A mechanic washes oily parts with a hand brush fed by a hose, and holds it by this grip. We need 2,000 a year. Heights are measured from the shoulder of the brush's valve, with the hose pointing down.

- **Valve:** 24 mm shoulder; below it an M20 x 1.5 thread, 16 mm long, then a hose barb 22 mm long.
- **Hose:** 17 mm outside, 17.6 mm over its crimp ring. It is crimped on first, then led through the grip.
- **Hood:** its 38 mm face lies at +22. A 34 mm spigot reaches 4 mm lower, with a 34.5 mm snap bead 2.6 mm below the face.
- **Lever:** when shut, its arm hangs 20.5 mm from the axis and ends at -14.
- **Parking:** upright in a 24 mm hole, about 90 mm deep, its mouth rounded to R6.5. An 18 mm side slot admits the hose. The arm must clear the rim.
- **Surroundings:** oil and water-based cleaner, up to 55 °C.

The grip has to hold the valve, close against the hood and park in the hole, with the hose running through it. It is injection-moulded in PP, which stands up to the warm cleaner. The thread is formed on a core that unscrews back through a fixed sleeve, which forms the room above the thread. A grip that is round and smooth all over would turn with that core. If the PP shrinks onto the thread with about 2 MPa, at a friction of 0.3, the core drags it round with 2 x 0.3 x π x 20 x 17 x 10 = 6,400 Nmm. So the valve's seat has six notches, 2.5 mm wide and 6 mm deep, from 11 to 12.8 mm from the axis. Teeth on the sleeve's end hold the grip by them. The notches offer some 60 mm², which bears 6,400 / 11.9 / 60 = 9 MPa; PP at 80 °C still stands about 15 MPa. Notches 0.8 mm deep in the top face, for teeth on the stripper ring, would offer under 5 mm², bear almost 80 MPa and tear out. The valve's shoulder covers all but the outer 0.8 mm of the notches.

A 27 mm shoulder, 18 mm below the valve's seat, rests 2.3 mm down in the rounded mouth. The lever's arm ends 4 mm above that shoulder, so it clears the rim by 1.7 mm.

Below the shoulder a 45 mm tail, 23.4 mm across at its top, stands in the hole with at least 0.3 mm of room. It is too wide to slip out through the slot. The bore is narrowest in the thread, 18.4 mm, so the crimped hose passes.

Upward the grip widens to 38 mm, flush with the hood and 1.5 mm inside the lever's arm. The groove for the hood's bead is 0.25 mm deep. Stripping it off the sleeve stretches the mouth by 0.25 / 17 = 1.5%, which PP bears.

CAD program (CadQuery, mm):

```python
"""Brush grip. The origin is the shoulder that rests in the parking hole's mouth, 18 mm below the brief's datum."""

import cadquery as cq

HOLDER_D = 24
TAP_THREAD = 20
GRIP_R = 19
GRIP_H = 40
GRIP_TAIL = 45
GRIP_SEAT = 18
GRIP_SHOULDER = 1.5
BEAD = 0.25
NOTCH_AT = 11.9  # from the axis to a notch's middle
NOTCH_L = 1.8
NOTCH_W = 2.5
NOTCH_DEPTH = 6
NOTCH_DRAFT = 1


def turned(*outline):
    """A round body from its (r, z) outline."""
    return cq.Workplane("XZ").polyline(outline).close().revolve(360, (0, 0), (0, 1))


r, mouth = HOLDER_D / 2, GRIP_R - 2

# In the valve's seat; the mould's sleeve holds the grip by them while the thread's core unscrews
notches = (
    cq.Workplane("YX", origin=(0, 0, GRIP_SEAT + 1))
    .polarArray(NOTCH_AT, 0, 360, 6)
    .rect(NOTCH_L, NOTCH_W)
    .extrude(NOTCH_DEPTH + 1, taper=NOTCH_DRAFT)
)

result = turned(
    (r - 2.2, -GRIP_TAIL),
    (r - 1.3, -GRIP_TAIL),
    (r - 0.7, 4 - GRIP_TAIL),
    (r - 0.3, 0),
    (r + GRIP_SHOULDER, 0),
    (r + 2.8, GRIP_SEAT - 3),
    (GRIP_R - 0.3, GRIP_H - 7),
    (GRIP_R, GRIP_H),
    (mouth + 0.4, GRIP_H),
    (mouth, GRIP_H - 1),
    (mouth, GRIP_H - 2),
    (mouth + BEAD, GRIP_H - 2.6),
    (mouth, GRIP_H - 4),
    (mouth - 0.3, GRIP_H - 6),
    (13, GRIP_SEAT + 0.3),
    (TAP_THREAD / 2, GRIP_SEAT),
    (TAP_THREAD / 2, 1),
    (9.35, 1),
).cut(notches)
```
